A robot's base joint is hollow. This tube lines it, keeps grease off the cables, and is the axle for the joint's input gear.

Datum: the lower face of the reducer's output, up positive. The tube goes in from below. It has a Ø102 register there, four M6 threads on a 130 circle, and an O-ring of 108 bore and 3 cord in the face. Below the face the room is Ø222.

Two 80 × 100 × 10 ball bearings sit at 78 to 88 and 120 to 130; a circlip holds the upper one. An 80 mm lip seal follows at 139 to 149, then the turret roof, with a Ø86 hole, up to 160.

Gear teeth push sideways with 1400 N at 120. Inside pass a 27 mm cable bundle and four cables of up to 11, held near the top by a Ø70 × 24 grommet. 200 a year.

The cables want the largest bore that the 80 mm bearings allow. I take 68, which leaves a wall of 6 under the lower bearing. From 120 up the bore opens to 70, which leaves 5 under the upper one, and the step stops the grommet.

The tube stands on its flange like a post. With 1400 N at 120, the Ø86 part above the flange sees 168 N m / 38,000 mm³ = 4.4 MPa, so strength is no concern. The weakest ring is under the circlip groove, 3.25 thick, above both bearings and outside the bending.

Ø86 ends in a shoulder at 78 for the lower bearing's inner ring. From there one Ø80 journal runs to the top and serves bearings and seal alike. The flange is Ø146 and 10 thick, and covers the O-ring. An 8 long register centres it.

I turn it from C45 tube in two chuckings, which wastes less metal than boring a bar, and drill the four flange holes.

The model, in build123d:

```python
"""Cable tube. Z runs up from the robot's floor, and the datum, the lower face of the reducer's output, is at 162."""

import math
from typing import NamedTuple
from build123d import *

SLIP, WIDE_SLIP = 0.03, 0.06  # off a spigot's or a shaft's diameter: up to 100, and above
TIGHT = 0.01  # interference of a bearing's rings (k5, M6) and of a key in its seat (P9)
LEAD = 0.5  # lead-in chamfer
CLEARANCE = {4: 4.5, 5: 5.5, 6: 6.6, 8: 9, 10: 11, 12: 13.5, 16: 17.5}
COUNTERBORE = {4: 8, 5: 10, 6: 11, 8: 15, 10: 18, 12: 20, 16: 26}
DRILL_POINT = 140


class Bearing(NamedTuple):
    name: str
    bore: float
    outside: float
    width: float
    inner_land: float


B6816 = Bearing("6816", 80, 100, 10, 87)


class Gear(NamedTuple):
    """Spur teeth from z0 to z1, with a tooth on +X."""
    module: float
    teeth: int
    z0: float
    z1: float

    @property
    def pitch(self):
        return self.module * self.teeth / 2

    @property
    def tip(self):
        return self.pitch + self.module


OVER = Rot(180, 0, 0)


def polar(r, angle):
    return r * math.cos(math.radians(angle)), r * math.sin(math.radians(angle))


def outline(points, plane=Plane.XY):
    """A closed outline; a third figure rounds that corner."""
    with BuildSketch(plane) as sketch:
        Polygon(*[p[:2] for p in points], align=None)
        for p in points:
            if len(p) > 2:
                fillet(sketch.vertices().sort_by_distance((*p[:2], 0))[0], p[2])
    return Sketch([f if f.normal_at().dot(plane.z_dir) > 0 else -f for f in sketch.sketch.faces()])


def chamfered(points):
    """The corners of a turned profile (r, z); a third figure chamfers that corner."""
    corners = []
    for before, p, after in zip(points[-1:] + points[:-1], points, points[1:] + points[:1]):
        for q in (before, after) if len(p) > 2 else ():
            share = p[2] / math.dist(p[:2], q[:2])
            corners.append((p[0] + (q[0] - p[0]) * share, p[1] + (q[1] - p[1]) * share))
        if len(p) == 2:
            corners.append(p)
    return corners


def turn(points, mode=Mode.ADD, at=Location(), rounded=False):
    """Revolves a profile (r, z) about the Z of at. Marked corners are chamfered, or rounded on a casting."""
    plane = Plane(at)
    section = Plane(plane.origin, x_dir=plane.x_dir, z_dir=-plane.y_dir)
    revolve(outline(points if rounded else chamfered(points), section), Axis(plane.origin, plane.z_dir), mode=mode)


def band(r0, r1, z0, z1):
    return [(r0, z0), (r1, z0), (r1, z1), (r0, z1)]


def shaft(d):
    """The radius of a spigot or shaft that slips into a bore of d."""
    return (d - (SLIP if d <= 100 else WIDE_SLIP)) / 2


def journal(d):
    """The radius of a shaft that a bearing of bore d is pressed on."""
    return (d + TIGHT) / 2


class Holes(NamedTuple):
    """Like holes. Each place is a mouth, with its Z pointing out of the metal."""
    places: list
    d: float  # as drilled or reamed
    depth: float
    through: bool
    thread: float = 0
    pitch: float = 0
    threaded: float = 0  # depth of the thread
    sink: float = 0  # counterbore
    sunk: float = 0
    reamed: bool = False
    point: float = DRILL_POINT
    broken: float = 0  # chamfer of the mouth

    @property
    def mouth(self):
        return self.sink or self.thread or self.d


def clear(places, m, depth, sunk=0, sink=0):
    return Holes(places, CLEARANCE[m], depth, True, sink=sink or COUNTERBORE[m] * bool(sunk), sunk=sunk)


def circle(pcd, angles, z, up=True, at=Location()):
    """Places on a bolt circle: so many at even steps from half a step, or at the angles listed."""
    if isinstance(angles, int):
        angles = [360 * (k + 0.5) / angles for k in range(angles)]
    return [at * Pos(*polar(pcd / 2, a), z) * (Location() if up else OVER) for a in angles]


def hole_profile(h):
    r, wide, proud = h.d / 2, h.mouth / 2, 1.5
    mouth = [(0, proud), (wide + h.broken + proud, proud), (wide, -h.broken)] if h.broken else [(0, proud), (wide, proud)]
    if h.thread and h.threaded >= h.depth:
        return [*mouth, (wide, -h.depth), (0, -h.depth)]
    step = h.sunk or h.threaded
    point = 0 if h.through else r / math.tan(math.radians(h.point / 2))
    return [*mouth, *[(wide, -step), (r, -step)] * bool(step), (r, -h.depth), (0, -h.depth - point)]


def drill(table):
    """Cuts a table of holes into the piece that is being built."""
    for h in table.values():
        with BuildPart(mode=Mode.PRIVATE) as cutter:
            turn(hole_profile(h))
        with Locations(*h.places):
            add(cutter.part, mode=Mode.SUBTRACT)


J1_BOTTOM = 162
J1_WHEEL = Gear(2, 103, 272, 292)
TUBE_BORE = 68
TUBE_PILOT = 102
TUBE_PCD = 130
TUBE_FLANGE = 10
TUBE_TOP = 324
TUBE_BEARINGS = (240, J1_WHEEL.z1 - B6816.width)
GROMMET_D, GROMMET_Z = 70, 282
CIRCLIP_GROOVE, CIRCLIP_THICK = 76.5, 2.5  # DIN 471
TUBE_GROOVE = J1_WHEEL.z1
CABLE_TUBE = [
    (TUBE_BORE / 2, J1_BOTTOM - TUBE_FLANGE, 2), (TUBE_PCD / 2 + 8, J1_BOTTOM - TUBE_FLANGE, LEAD), (TUBE_PCD / 2 + 8, J1_BOTTOM, LEAD), (shaft(TUBE_PILOT), J1_BOTTOM),
    (shaft(TUBE_PILOT), J1_BOTTOM + 8, LEAD), (43, J1_BOTTOM + 8), (43, TUBE_BEARINGS[0]), (journal(B6816.bore), TUBE_BEARINGS[0]), (journal(B6816.bore), TUBE_TOP, 1.5),
    (GROMMET_D / 2, TUBE_TOP, 1.5), (GROMMET_D / 2, GROMMET_Z), (TUBE_BORE / 2, GROMMET_Z)]
CIRCLIP_SEAT = band(CIRCLIP_GROOVE / 2, B6816.bore / 2 + 1, TUBE_GROOVE, TUBE_GROOVE + CIRCLIP_THICK + 0.15)
CABLE_TUBE_HOLES = {"flange": clear(circle(TUBE_PCD, 4, J1_BOTTOM - TUBE_FLANGE, False), 6, TUBE_FLANGE)}

with BuildPart() as tube:
    turn(CABLE_TUBE)
    turn(CIRCLIP_SEAT, Mode.SUBTRACT)
    drill(CABLE_TUBE_HOLES)

result = tube.part
```
